- The work slide of a gear hobbing machine rises and falls on two upright V ways. This part is the sliding surface on one flank; each V has two.
- Way: hardened, ground cast iron, flank 47.8 mm wide, its face at 37° to the slide's front-to-back direction of pull. It is longer than the slide's whole travel.
- Slide: cast iron, 720 mm high, with a matching flank 1.5 mm from the way. At that distance its floor, between the two flanks of a V, just touches the way's flat crest, which is 18 mm wide.
- Load: springs draw the slide into both Vs with 20 kN in all, all the time. That presses each flank with 8.2 kN.
- Motion: 25 mm up and down in every work cycle, at 25 mm/s, without releasing the springs. The slide weighs about 8 kN and must settle to the same height each time.
- Oil comes from a groove at the crest of the V; felt wipers close both ends.
- 160 a year.

The slide has to move while 20 kN hold it in its ways, so friction decides the material. The four flanks together carry 4 × 8.2 = 33 kN. Iron on iron at about 0.18 would drag with 5.9 kN, most of the slide's own weight. PTFE liner at about 0.06 drags with 2 kN, and it starts without a jerk, which helps the slide settle at the same height.

Each liner is a plain strip, 44 × 720 mm. It covers the slide's full height and leaves about 2 mm free at both edges of the flank. The pressure is 8200 / (44 × 720) = 0.26 MPa, which is low for this material.

It goes on the slide, not the column: the slide is shorter than the way, so the strip is always covered.

At 1.5 mm it fills the gap. The strip is bought etched on one side, because glue does not hold on plain PTFE, cut to size, and scraped to fit the way. It needs no tooling.

With the floor that the brief gives, the slide would not stay on its strips. Its floor meets the crest of the way just as strips of 1.5 mm seat, and each 0.1 mm scraped or worn off them lets the slide in by 0.1 / sin 37° = 0.17 mm, so the crest would take the load, iron on iron. The slide's designer is therefore asked to have the floor over each crest milled 0.5 mm deeper; that leaves room for 0.3 mm off the strips. No strip is glued in before that is done. The strip itself stays the same.

The part in CadQuery (millimetres):

```python
"""Way liner."""

import cadquery as cq

SADDLE_Z = (-222, 498)
LINER = 1.5
WAY_LINER_WIDTH = 44

result = cq.Workplane("XY").rect(WAY_LINER_WIDTH, SADDLE_Z[1] - SADDLE_Z[0]).extrude(LINER)
```
